Two toy units placed nose to nose should pass current at their corners. Each such corner needs a metal face on the outside that is wired to a magnet inside.

Datum: the magnet's axis, which is also the centre of the corner's rounding; heights from the floor of the unit.
- The magnet is a plated ring, 5.0 mm across, from 1.5 to 3.0 mm high. It is live, and this part takes its current from it.
- Below it stands a plastic boss, 4.7 mm across. A circuit board closes the space at 3.0 mm.
- The plastic wall's outside lies 3.9 mm from the axis. It is open at the corner up to 2.75 mm high, and ends 1.2 mm past the axis on each side. Inside, it is hollowed round the magnet to 5.7 mm across, up to the board. The floor is fitted after this part, which goes in from below.
- The contact face must lie 4.0 mm from the axis on both sides of the corner, where the next unit's face meets it.
- It goes in by hand, without solder or screws, and cannot be pulled out from outside.
- 80,000 a year, touched by children.

One bent strip can be contact, conductor and spring at once. It is stamped from DC01 steel, 0.25 mm thick and 2.6 mm wide, and nickel-plated for contact and against rust. Its width passes the 2.75 mm opening.

The middle is a quarter round with an outer radius of 4.0 mm, so it stands 0.1 mm proud of the plastic and lies where the next unit's face will be. A flat of about 0.6 mm follows on each side. Then both ends turn in behind the wall, which keeps the strip from being pulled out.

Each end finishes in a short curved jaw that follows the magnet. The jaws are drawn 0.08 mm into it, so they press on its plating and carry the current without solder. The strip is pushed onto the magnet along the axis, before the floor is fitted. The small straight lips at the jaws' ends do not lead it on: they narrow the mouth to 4.05 mm, and a strip forced on from the side would stay bent. The magnet's lower edge has to spread the jaws, so the magnet must be ordered with that edge rounded by at least 0.15 mm. The jaws' inner diameter is 4.84 mm, which still clears the 4.7 mm boss below the magnet.

The inner bend radius is 0.25 mm, equal to the thickness, which soft DC01 takes without cracking.

The part in FreeCAD (millimetres):

```python
"""Corner strip. The origin is the corner's centre. The ends turn in behind the wall and clip round the magnet."""

import math
import FreeCAD as App
import Part
from FreeCAD import Vector

PITCH = 8
MAGNET_D = 5
STRIP_T = 0.25
STRIP_W = 2.6
STRIP_BEND_R = 0.25
STRIP_LEG = 1  # its ends turn in this far past the corner's round
STRIP_R = PITCH / 2  # from the axis to the contact face, where it meets the strip of the next unit
STRIP_WRAP = (124, 160)  # behind the wall each end wraps the magnet between these angles
STRIP_LIP = 0.4
STRIP_GRIP = 0.08  # each end is drawn this far into the magnet


def strip_end():
    """One end of a corner strip, along its middle: the wrap's radius, the knee before the wrap, and the knee's angle."""
    radius, start = (MAGNET_D + STRIP_T) / 2 - STRIP_GRIP, math.radians(STRIP_WRAP[0])
    x, y = radius * math.cos(start), radius * math.sin(start)
    return radius, (-STRIP_LEG, y + (x + STRIP_LEG) / math.tan(start)), 180 - STRIP_WRAP[0]


def polar(centre, radius, angle):
    """The point at an angle on a circle."""
    a = math.radians(angle)
    return Vector(centre[0] + radius * math.cos(a), centre[1] + radius * math.sin(a), 0)


out, small = STRIP_R - STRIP_T / 2, STRIP_BEND_R + STRIP_T / 2
radius, knee, turn = strip_end()


def side(d):
    """The edges of one side of the strip, from lip to lip, at a distance d outward from its middle."""
    knee_centre = (knee[0] - small, knee[1] + small * math.tan(math.radians(turn / 2)))
    end = [
        ((0, 0), radius + d, STRIP_WRAP[1], STRIP_WRAP[0]),
        (knee_centre, small - d, -turn, 0),
        ((-STRIP_LEG + small, out - small), small + d, 180, 90),
    ]
    other_end = [((y, x), r, 90 - b, 90 - a) for (x, y), r, a, b in reversed(end)]
    tip = polar((0, 0), radius + d, STRIP_WRAP[1]) + polar((0, 0), STRIP_LIP, STRIP_WRAP[1] + 90)

    edges, last = [], tip
    for centre, r, a, b in end + [((0, 0), out + d, 90, 0)] + other_end:
        first, middle, final = [polar(centre, r, angle) for angle in (a, (a + b) / 2, b)]
        edges.append(Part.LineSegment(last, first).toShape())
        edges.append(Part.Arc(first, middle, final).toShape())
        last = final
    edges.append(Part.LineSegment(last, Vector(tip.y, tip.x, 0)).toShape())
    return edges


outer, inner = side(STRIP_T / 2), side(-STRIP_T / 2)
first_tip = Part.LineSegment(inner[0].Vertexes[0].Point, outer[0].Vertexes[0].Point).toShape()
last_tip = Part.LineSegment(outer[-1].Vertexes[-1].Point, inner[-1].Vertexes[-1].Point).toShape()
outline = Part.Wire(outer + [last_tip] + inner[::-1] + [first_tip])

result = Part.Face(outline).extrude(Vector(0, 0, STRIP_W))
Part.show(result)
```
